A glazing robot's floor frame needs a member that reaches out to the motor under its spray place. Measure from the carousel's axis and from the floor.

- **Inner end:** it joins the underside of the centre plate, 170 mm up. That plate's edge is 305 mm out.
- **Outer end:** it rests on a foot plate whose top is 90 mm up, from 1,680 to 1,805 mm out. The foot's M16 stud and its 24 mm nut stand at 1,775.
- **On top:** the motor's plate lies from 1,399 to 1,719 mm out. Plate, motor and cover weigh about 30 kg, and the motor reacts with up to 120 N m about the vertical.
- **Cable:** an 8 mm motor cable must come out to the motor, between 1,300 and 1,399 mm, protected on its way.
- **Width:** the cover leaves 86 mm.

Expect washing water. We build 40 a year.

The plates above and below leave exactly 80 mm of height, so I take 80 × 80 × 4 mm square tube in S235. It is sawn square, welded in and painted. It passes the cover's 86 mm opening with 3 mm on each side.

The 120 N m reaction bends it sideways by at most 120,000 / 27,760 = 4.3 MPa, so stock tube is ample.

It runs from 215 to 1,740 mm. That gives 90 mm of overlap under the centre plate for welding, and ends short of the foot's nut at about 1,761.

The tube is also the cable's duct. One 25 mm hole in its top wall, at 1,350 mm, lets the cable out under the cover and ahead of the motor's plate. The hole takes a standard rubber grommet.

The part in CadQuery (millimetres):

```python
"""Outrigger. x runs outward from the carousel's axis; z = 0 is the tube's mid-height, 130 above the floor."""

import cadquery as cq

LEG_SIZE = 80
WALL = 4
START, END = 215, 1740
OUTRIGGER_WAY, WAY_D = (1350, 0, LEG_SIZE / 2), 25

bore = (
    cq.Workplane("YZ", origin=(START, 0, 0))
    .rect(LEG_SIZE - 2 * WALL, LEG_SIZE - 2 * WALL)
    .extrude(END - START)
    .edges("|X")
    .fillet(WALL)
)
piece = (
    cq.Workplane("YZ", origin=(START, 0, 0))
    .rect(LEG_SIZE, LEG_SIZE)
    .extrude(END - START)
    .edges("|X")
    .fillet(2 * WALL)
    .cut(bore)
)

result = piece.faces(">Z").workplane(origin=OUTRIGGER_WAY).hole(WAY_D, WALL + 1)
```
